A stem is wanted between the oil side and the water side of a plunger pump. Datum is the crosshead's front face, which the stem pushes from.

Behind the face is a 25.00 mm bore 21 mm deep, crossed by a 6 mm hole 10 mm down and 13.5 mm off the axis, for a spring pin. In front comes a ceramic plunger, 62 mm outside, with a 24 mm bore opening to 25.5 at its mouth. A 2 mm slinger disc, 24.5 mm bore, lies between stem and plunger. An M14 stud, set 20 mm deep in the stem, clamps all this.

A 35 mm oil seal rubs between 10 and 86 mm ahead of the datum. The disc must stay beyond 88 mm, where the seal's housing ends at the back of the stroke, and short of 102 mm, where a lip stands at the front.

Thrust 25 kN; pull 2 kN; oil behind, water drips ahead. 900 a year.

Water drips on one end while a lip seal rubs the middle, so the stem is turned from 316 stainless and polished. The body is 35 mm to suit the seal and 96 mm long. That puts the disc at 96 to 98 mm, between the limits of 88 and 102.

The rear spigot, 25.06 mm, is a press fit. The pin lies tangent in a groove cut right round it, so the stem can be pressed in at any angle and the hole still lines up. The pin only has to resist the pull; thrust passes through the shoulder.

In front a 23.9 mm pilot, 34 mm long, centres the ceramic with 0.1 mm of play. The end face bears through the disc on a ring from 25.5 to 33.5 mm, about 370 mm², so 25 kN presses the ceramic at 68 MPa, in compression only. The M14 thread is 24 mm deep.

CAD program (CadQuery, mm):

```python
"""Plunger stem."""

import cadquery as cq

PLAY = 0.1
COARSE = {8: 1.25, 10: 1.5, 12: 1.75, 14: 2, 16: 2}
TIGHT = 0.03
STEM_PIN_D = 6
STEM_D = 35
STEM_L = 96
STEM_SPIGOT = (25, 20)
STEM_PIN_X = 13.5
PLUNGER_BORE = 24
PILOT_L = 34
STUD_M = 14
STUD_IN = 20


def turned(*profile):
    """A body of revolution about z, from (diameter, z) corners."""
    return (
        cq.Workplane("XZ")
        .polyline([(d / 2, z) for d, z in profile])
        .close()
        .revolve(360, (0, 0, 0), (0, 1, 0))
    )


def tapped_hole(body, d, depth, pitch):
    """A hole in the top face, tapped to that depth and drilled two pitches deeper."""
    return (
        body.faces(">Z").workplane(origin=(0, 0, 0)).hole(d - pitch, depth + 2 * pitch)
        .faces(">Z").workplane(origin=(0, 0, 0)).hole(d, depth)
    )


spigot, pilot, tip = STEM_SPIGOT[0] + 2 * TIGHT, PLUNGER_BORE - PLAY, STEM_L + PILOT_L
stem = turned((0, -STEM_SPIGOT[1]), (spigot - 1, -STEM_SPIGOT[1]), (spigot, 1.5 - STEM_SPIGOT[1]), (spigot, 0), (STEM_D, 0),
              (STEM_D, STEM_L - 2), (STEM_D - 1.5, STEM_L),
              (pilot, STEM_L), (pilot, tip - 1), (pilot - 2, tip), (0, tip))
groove = (
    cq.Workplane("XZ")
    .moveTo(STEM_PIN_X, -STEM_SPIGOT[1] / 2)
    .circle(STEM_PIN_D / 2)
    .revolve(360, (0, 0, 0), (0, 1, 0))
)
stem = tapped_hole(stem.cut(groove), STUD_M, STUD_IN + 4, COARSE[STUD_M])

result = stem
```
